When a user pushes a needle blade into a probe holder, this part must touch the blade's signal trace and hold it by friction.

- It is soldered to an insulating plate. From the soldered face to the opposite wall is 1.33 mm; the passage is 3.86 mm high and at guard voltage.
- The blade's arm, 0.635 mm thick, enters from the mouth and reaches 10.2 mm in. It must slide in without catching.
- Contact force: 1 to 2 N.
- Solder to the plate lies 2.7 to 6.7 mm from the mouth. A 0.4 mm wire is soldered on, 11 to 12.5 mm from the mouth.
- At least 0.5 mm to roof and floor, and nothing within 0.4 mm of the mouth.
- 1 A, at up to 230 °C, without losing its force.
- 1,000 a year.

Heat rules out beryllium copper, which relaxes at 230 °C, so this is hard-rolled nickel alloy 625, bent from flat wire 0.1 x 2 mm and gold-plated. The width leaves 0.93 mm to roof and floor.

An 11.8 mm leg takes both solder joints. At the mouth the wire folds back through 162 degrees. The fold stands 0.5 mm inside and leaves 0.94 mm, so the blade meets a smooth lead-in. Its inner radius equals the wire's thickness.

An arch of 13 mm radius follows. Its crown leaves 0.30 mm free, so the blade flattens it by 0.33. Over its 8.4 mm span that gives 0.9 N if the fold turns freely and 2.1 N if it is rigid; about 1.5 N is expected, to be tested. The upturned toe slides along the leg as the arch flattens.

Bare, the path has about 0.1 ohm, or 0.1 W at 1 A.

The model, in build123d:

```python
"""Contact spring. Flat wire, drawn free: a leg, a fold inside the mouth, an arch, and a toe that slides on the leg.
The fold, left free of solder, leaves 0.94 for the blade, whose face flattens the arch by 0.3, with about 1.5 N and 700 MPa.
The origin is the middle of the leg's rear end, 12.5 from the mouth, which lies towards -Y; the opposite wall lies towards +X."""

from build123d import *

SPRING_T = 0.1
SPRING_W = 2
SPRING_LEG = 11.8
FOLD_R, FOLD, ARCH_R, ARCH, TOE_R, TOE = 0.15, 162, 13, 37.6, 1, 40

with BuildPart() as part:
    with BuildLine():
        leg = Line((0, 0), (0, -SPRING_LEG))
        fold = JernArc(leg @ 1, leg % 1, FOLD_R, FOLD)
        arch = JernArc(fold @ 1, fold % 1, ARCH_R, ARCH)
        JernArc(arch @ 1, arch % 1, TOE_R, -TOE)
    with BuildSketch(Plane.XZ):
        Rectangle(SPRING_T, SPRING_W)
    sweep()

result = part.part
```
